- Upright shaft that carries and turns a vane in an aircraft's air intake.
- Datum: outer face of the housing's floor, z up. The roof's outer face is at z = 482; the sheet is 2 mm.
- Bearings 20 mm thick, bored 12.3 mm, sit outside floor and roof. A 2.5 mm washer runs on each.
- A crank, 10 mm thick with a 28 mm hub bored 12.1 mm, sits from z = −34 to −24. Its hub has a 4 mm cross hole at z = −29, turned 22° from the vane.
- The vane is a 3 mm sheet with holes for six M4 screws, 80 mm apart from z = 41. Its near face lies 4 mm from the shaft's axis.
- Loads: 26 N m from the crank; up to 380 N of air load spread along the vane.
- Rain and ice.
- 200 a year.

The bearings call for a 12 mm shaft, so strength has to come from the material. If the shaft alone carries the air load, bending beside a screw hole near mid-length reaches about 330 MPa, which is almost the yield of S355. I use 42CrMo4 bar, zinc plated.

Bar at stock diameter needs only sawing to 548.5 mm, milling and drilling. A flat, 4 mm from the axis and 475.5 mm long, seats the vane and stops short of both bearings, which keep a full round. Six M4 holes go through it.

A 4 mm cross hole at z = −29 pins the crank. A second one at 506.5 takes a pin that rests on the upper washer and carries the shaft's weight. Below, 1.5 mm of end play remains between crank and washer, so the shaft can't bind.

Torsion at the crank's pin hole is 26,000 N mm over about 243 mm³, or 107 MPa.

The part in CadQuery (millimetres):

```python
"""Vane shaft."""

import cadquery as cq

DUCT_T = 2
SEP_TOP = 112
SEP_FLOOR = -370
VANE_GAP = 2.5
SHAFT_D = 12
SHAFT_FLAT = 4
PIN_D = 4
PIN_ANGLE = -22
VANE_SCREWS = range(41, 442, 80)
END_PLAY = 1.5
PIVOT_T = 20
CRANK_T = 10
WASHER_T = 2.5

SEP_H, CRANK_Z = SEP_TOP - SEP_FLOOR, -PIVOT_T - WASHER_T - CRANK_T - END_PLAY
PIN_Z = CRANK_Z + CRANK_T / 2, SEP_H + PIVOT_T + WASHER_T + PIN_D / 2
SHAFT_ENDS = CRANK_Z - 1, PIN_Z[1] + 7

shaft = (
    cq.Workplane("XY", origin=(0, 0, SHAFT_ENDS[0]))
    .circle(SHAFT_D / 2)
    .extrude(SHAFT_ENDS[1] - SHAFT_ENDS[0])
)
flat = cq.Workplane("XY", origin=(0, SHAFT_FLAT + SHAFT_D / 2, SEP_H / 2)).box(
    2 * SHAFT_D, SHAFT_D, SEP_H - 2 * DUCT_T - VANE_GAP
)
vane_holes = (
    cq.Workplane("XZ")
    .pushPoints([(0, z) for z in VANE_SCREWS])
    .circle(PIN_D / 2)
    .extrude(SHAFT_D, both=True)
)
cross_pins = (
    cq.Workplane("YZ")
    .pushPoints([(0, z) for z in PIN_Z])
    .circle(PIN_D / 2)
    .extrude(SHAFT_D, both=True)
    .rotate((0, 0, 0), (0, 0, 1), PIN_ANGLE)
)

result = shaft.cut(flat).cut(vane_holes).cut(cross_pins)
```
